This piece carries a 400 W servo motor on its machine and holds the front bearing. 50,000 a year. Datum: mounting face z = 0, shaft toward +z, y up.

- Machine: four M5 screws on a 70 mm circle, on the diagonals; pilot 50 h7, 3 mm high, within 0.02 mm of the bearing.
- Bearing 6202 (35 × 11 mm), rear face at z = -10, outer ring set in retaining compound. A 15 mm shaft collar passes through; no seal.
- Bearing retainer: 47.4 mm disc on the bearing's rear face, three M2.5 × 6 screws on a 41.4 mm circle at 90°, 210° and 330°.
- Stator housing: face at z = -8.5, bore 52 mm. Four 5 mm steel tubes end there at (±14.75, ±25.55); M3 bolts come through them to z = -3.
- 2 mm dowel at (27.3, -9.5), entering the housing.
- Loads: 354 N across the bearing, up to 153 N along it, 3.8 N m.
- It leads the motor's heat, up to 44 W, into the machine.
- Room: 65 mm square.

The piece must hold a bearing true to a pilot and pass heat, in a shape with many holes. I choose A380: it conducts well and die-casts at this volume. Both sides are then turned, and the holes drilled and tapped.

The plate is 60 mm square and 7 mm thick, with a 1.5 mm step to the housing's face. The bearing seat runs forward to a shoulder at z = 1, inside the pilot, and a relief there clears the inner ring. The shaft hole is 16 mm, which leaves 0.5 mm round the collar.

A spigot of 51.96 mm centres the housing with 0.04 mm of play. Solid metal between bearing and spigot would be a thick lump in the casting, so three cored pockets leave a 2.5 mm wall round the bearing. The ribs between them, about 7 mm wide, take the M2.5 threads.

The M3 bolts get 5.5 mm of thread, and their tips stay 3 mm below the mounting face.

The model, in CadQuery:

```python
"""Front flange."""

import math
import cadquery as cq

FLANGE, FLANGE_T, FLANGE_CORNER, FLANGE_STEP = 60, 7, 3, 1.5
MOUNT_PCD, MOUNT_HOLE = 70, 5.8
PILOT_D = 50
PILOT_H = 3
SHAFT_HOLE = 16
CAST_DRAFT = 1
LEAD_IN = 0.4
BODY = 62
RELIEF_R, RELIEF_SLOPE = 4.25, 25
X_BODY_FRONT = -FLANGE_T - FLANGE_STEP
TIE_PCD = 59
TIE_ANGLES = (60, 120, 240, 300)
TIE_MOUTH = 4.5
SPIGOT_D, SPIGOT_PLAY, SPIGOT_WALL, SPIGOT_H = 52, 0.04, 2, 2.5  # the spigot is set in liquid sealant
DOWEL_D = 2
DOWEL_L = 6
DOWEL_AT = (27.3, -9.5)
FRONT_OD = 35
FRONT_W = 11
X_FRONT_BEARING = -10
SEAT_SLIP = 0.02
RACE_RELIEF_D, RACE_RELIEF = 29, 0.4
POCKET_R, POCKET_W, POCKET_FLOOR, POCKET_ARC = 21.8, 3.6, 1.5, 92
CORE_OUT_D, CORE_OUT_AT = 4.4, (26, 14.4)
RETAINER_PCD = 41.4
RETAINER_ANGLES, RETAINER_TAP = (90, 210, 330), 6.5


def polar(radius, angle):
    return radius * math.cos(math.radians(angle)), radius * math.sin(math.radians(angle))


def rise(run, angle):
    return run * math.tan(math.radians(angle))


def four_ways(x, y):
    return [(x, y), (-x, y), (-x, -y), (x, -y)]


MOUNT_HOLES = four_ways(*polar(MOUNT_PCD / 2, 45))
TIE_HOLES = [polar(TIE_PCD / 2, a) for a in TIE_ANGLES]
RETAINER_HOLES = [polar(RETAINER_PCD / 2, a) for a in RETAINER_ANGLES]


def turned(*corners):
    """A round shape, from its half section as (radius, z) corners."""
    return cq.Workplane("XZ").polyline(corners).close().revolve(360, (0, 0, 0), (0, 1, 0))


def outline(inset, edge, z):
    """The motor's section at height z, drawn in by inset all round."""
    half, relief, bolt = BODY / 2 - inset, RELIEF_R + inset, MOUNT_HOLES[0][0]
    floor = lambda x: bolt - relief / math.cos(math.radians(RELIEF_SLOPE)) - rise(x - bolt, RELIEF_SLOPE)
    wall = bolt - relief
    quarter = [(half, floor(half)), (wall, floor(wall)), (wall, half)]
    side = quarter + [(-x, y) for x, y in reversed(quarter)]
    points = [cq.Vector(x, y, 0) for x, y in side + [(-x, -y) for x, y in side]]
    section = cq.Face.makeFromWires(cq.Wire.makePolygon(points, close=True))
    section = section.fillet2D(edge, [v for v in section.Vertices() if max(abs(v.X), abs(v.Y)) > half - 0.01])
    section = section.fillet2D(
        relief, [v for v in section.Vertices() if abs(abs(v.X) - wall) + abs(abs(v.Y) - floor(wall)) < 0.01]
    )
    return section.outerWire().moved(cq.Location(cq.Vector(0, 0, z)))


def flange_plate():
    """The square plate and the step behind it."""
    plate = (
        cq.Workplane("XY", origin=(0, 0, -FLANGE_T))
        .placeSketch(cq.Sketch().rect(FLANGE, FLANGE).vertices().fillet(FLANGE_CORNER))
        .extrude(FLANGE_T, taper=CAST_DRAFT)
    )
    inset, narrowing = (BODY - FLANGE) / 2, rise(FLANGE_STEP, CAST_DRAFT)
    step = cq.Solid.makeLoft(
        [outline(inset, 0.8, -FLANGE_T), outline(inset + narrowing, 0.8 - narrowing, X_BODY_FRONT)], True
    )
    return plate.union(cq.Workplane(obj=step))


def flange_pockets():
    # Three cored pockets between the bearing's hub and the spigot, and four in the plate's thick corners
    depth = -X_FRONT_BEARING - POCKET_FLOOR + 1
    outer, inner = POCKET_R + POCKET_W / 2, POCKET_R - POCKET_W / 2
    pockets = cq.Workplane("XY", origin=(0, 0, X_FRONT_BEARING - 1))
    for angle in RETAINER_ANGLES:
        middle = angle + 60
        start, end = middle - POCKET_ARC / 2, middle + POCKET_ARC / 2
        pockets = (
            pockets.moveTo(*polar(outer, start))
            .threePointArc(polar(outer, middle), polar(outer, end))
            .tangentArcPoint(polar(inner, end), relative=False)
            .threePointArc(polar(inner, middle), polar(inner, start))
            .tangentArcPoint(polar(outer, start), relative=False)
            .close()
        )
    pockets = pockets.extrude(depth, taper=2)
    cores = (
        cq.Workplane("XY", origin=(0, 0, X_FRONT_BEARING - 1))
        .pushPoints(four_ways(*CORE_OUT_AT))
        .circle(CORE_OUT_D / 2)
        .extrude(depth, taper=2)
    )
    return pockets.union(cores).faces(">Z").edges().fillet(0.8)


spigot, tip, seat = (SPIGOT_D - SPIGOT_PLAY) / 2, X_BODY_FRONT - SPIGOT_H, (FRONT_OD + SEAT_SLIP) / 2
inner, shoulder = SPIGOT_D / 2 - SPIGOT_WALL, X_FRONT_BEARING + FRONT_W
flange = (
    flange_plate()
    .union(turned((0, 0), (PILOT_D / 2, 0), (PILOT_D / 2, PILOT_H - 0.3), (PILOT_D / 2 - 0.3, PILOT_H), (0, PILOT_H)))
    .union(turned((0, X_BODY_FRONT), (spigot, X_BODY_FRONT), (spigot, tip + LEAD_IN), (spigot - LEAD_IN, tip), (inner + 0.6, tip),
                  (inner, X_FRONT_BEARING), (0, X_FRONT_BEARING)))
    .cut(flange_pockets())
)
# Seat of the 6202, with a relief that clears its inner ring, and the shaft's passage
flange = flange.cut(
    turned((0, X_FRONT_BEARING), (seat + LEAD_IN, X_FRONT_BEARING), (seat, X_FRONT_BEARING + LEAD_IN), (seat, shoulder),
           (RACE_RELIEF_D / 2, shoulder), (RACE_RELIEF_D / 2 - RACE_RELIEF, shoulder + RACE_RELIEF), (SHAFT_HOLE / 2, shoulder + RACE_RELIEF),
           (SHAFT_HOLE / 2, PILOT_H - LEAD_IN), (SHAFT_HOLE / 2 + LEAD_IN, PILOT_H), (0, PILOT_H))
)
flange = (
    flange.copyWorkplane(cq.Workplane("XY"))
    .pushPoints(MOUNT_HOLES)
    .cskHole(MOUNT_HOLE, MOUNT_HOLE + 0.4, 90)
    .copyWorkplane(cq.Workplane("XY"))
    .pushPoints(TIE_HOLES)  # tapped M3
    .cskHole(3, TIE_MOUTH, 90)
)
flange = flange.cut(  # tapped M2.5
    cq.Workplane("XY", origin=(0, 0, X_FRONT_BEARING)).pushPoints(RETAINER_HOLES).circle(1.25).extrude(RETAINER_TAP + 1.5)
)
flange = flange.cut(
    cq.Workplane("XY", origin=(0, 0, X_BODY_FRONT)).pushPoints([DOWEL_AT]).circle(DOWEL_D / 2).extrude(DOWEL_L / 2 + 1)
)

result = flange
```
